Design a wheel that turns a toothed belt through a right angle on a fast-moving carriage. The belt is 30 mm wide with steel cords, runs on its smooth back and must not bend tighter than 100 mm in diameter. The wheel turns on two ball bearings, 42 mm outside and 12 mm wide, whose inner rings are held 10 mm apart. From the carriage's face, the bearing pair begins at 3 mm and ends at 37 mm, and another moving part passes at 40 mm. The belt can load the wheel with 3,000 N and turn it at up to 920 rpm. Each machine has four, so plan for 100 a year.

Belt and carriage set opposite demands: a large diameter, but little mass. I turn the wheel from aluminium 6061-T6 with a 100 mm tread, the smallest the steel cords allow.

The tread is 31 mm wide, half a millimetre clear on each side of the belt. Low flanges of 106 mm diameter keep the belt from wandering off. The wheel is 34 mm wide, the same as the bearing pair, so it keeps 3 mm to the carriage and 3 mm to the part that passes.

Each side has a bearing seat of 41.98 mm, a light press fit for the outer ring, with a chamfered mouth. Between the seats a shoulder 10 mm wide with a 37 mm bore holds the outer rings as far apart as the inner ones, so the bearings are not strained sideways.

The profile is symmetrical, and the wheel is turned in two set-ups, one from each side.

The part in FreeCAD (millimetres):

```python
"""Idler. z = 0 is the wheel's middle, 20 mm from the carriage's face."""

import FreeCAD as App
import Part
from FreeCAD import Vector

IDLER_D = 100
SEAT_GRIP = 0.02
BALL_6004 = (20, 27, 42, 12)  # bore, inner ring, outside, width


def turned(profile):
    """A profile of (diameter, z), revolved about z."""
    points = [Vector(d / 2, 0, z) for d, z in profile]
    face = Part.Face(Part.makePolygon(points + points[:1]))
    return face.revolve(Vector(0, 0, 0), Vector(0, 0, 1), 360)


def bearing_seats(reach):
    """The bore of a wheel on two 6004 bearings, as one half of its profile."""
    seat, deep = BALL_6004[2] - SEAT_GRIP, BALL_6004[3]
    return [(37, 17 - deep), (seat, 17 - deep), (seat, reach - 0.5), (seat + 1, reach)]


half = bearing_seats(17) + [(IDLER_D + 5, 17), (IDLER_D + 6, 16.5), (IDLER_D + 6, 16), (IDLER_D, 15.5)]  # the least for the back of a steel-cord 8M belt
piece = turned(half + [(d, -z) for d, z in reversed(half)])

result = piece
Part.show(result)
```
